Two spray pumps, a flow meter and two hose tees, about 0.9 kg in all, have to hang behind a drone's tank; with the aircraft's middle plane and the floor as datum, two hangers with 5.5 mm holes offer support at x = +/-45 mm, 280 mm up. The pumps have M4 threads at 24 mm to either side of, and 30 mm above and below, x = +/-76 mm at 224 mm; on the other side, the meter has 3.4 mm holes in the middle at 196 and 236 mm, and the tees have 3.2 mm holes at x = +/-118 mm, 282 mm up. Pump leads cross from one side to the other in a grommet for a 28 mm hole, centred at 270 mm, the place is wet with crop chemicals and shakes, and 200 are needed a year.

Everything bolts to two sides of one plane, so a flat plate is enough. It is laser cut from 3.04 mm 6061-T6, tumbled and anodised. At 280 x 110 mm, from 184 to 294 mm above the floor, it takes in every fixing point.

The pumps have their own threads, so the plate has 4.5 mm clearance holes for them. Meter and tees have plain holes, so the plate is tapped M3 there; its thickness gives six turns, plenty for such light parts.

The two hanger screws carry all of the weight. An M5 thread would find fewer than four turns in this plate, so the holes are 7 mm, for M5 rivet nuts.

The leads' hole is 28 mm, to suit the grommet. There is also a 40 mm opening behind each pump. Corners are rounded to 12 mm, which spares hands and hoses.

The part in OpenSCAD (millimetres):

```openscad
// Pump plate. Lying flat: its y is the height above the floor.

$fn = 96;

hands = [-1, 1];                  // signs for the two sides of a middle
clear_m4 = 4.5;                   // clearance drill
cable_hole = 28;
rail_z = 308;
bar_clamp_screw = 28;
pump_clamp_x = 45;
pump_at = [76, 224];
pump_screw = [24, 30];
pump_plate = [280, 184, 294];     // width, bottom, top
pump_plate_t = 3.04;
pump_plate_corner = 12;
pump_hole = 40;
rivet_nut_d = 7;
meter_z = 216;
meter_screw = 20;
feed_tee_at = [118, 282];
tapping_d = 3;
pump_leads_z = 270;
eps = 0.01;

// The points, and their images across x = 0.
function both(points) = [for (s = [1, -1], p = points) [s * p[0], p[1]]];

function four(x, y) = [[x, y], [-x, y], [-x, -y], [x, -y]];

module drill(points, d, depth) {
    for (p = points)
        translate([p[0], p[1], -eps])
            cylinder(d = d, h = depth + 2 * eps);
}

// A box between pairs of coordinates, with round upright corners.
module block(x, y, z, corner) {
    translate([x[0], y[0], z[0]])
        linear_extrude(z[1] - z[0])
            offset(r = corner)
                translate([corner, corner])
                    square([x[1] - x[0] - 2 * corner, y[1] - y[0] - 2 * corner]);
}

function across(size) = [-size / 2, size / 2];

pump_screws = [for (s = hands, p = four(pump_screw[0], pump_screw[1]))
    [s * pump_at[0] + p[0], pump_at[1] + p[1]]];
meter_screws = [for (s = hands) [0, meter_z + s * meter_screw]];
pump_hangers = both([[pump_clamp_x, rail_z - bar_clamp_screw]]);

difference() {
    block(across(pump_plate[0]), [pump_plate[1], pump_plate[2]], [0, pump_plate_t], pump_plate_corner);
    drill(pump_screws, clear_m4, pump_plate_t);
    drill(pump_hangers, rivet_nut_d, pump_plate_t);
    drill(concat(meter_screws, both([feed_tee_at])), tapping_d, pump_plate_t);
    drill(both([pump_at]), pump_hole, pump_plate_t);
    drill([[0, pump_leads_z]], cable_hole, pump_plate_t);
}
```
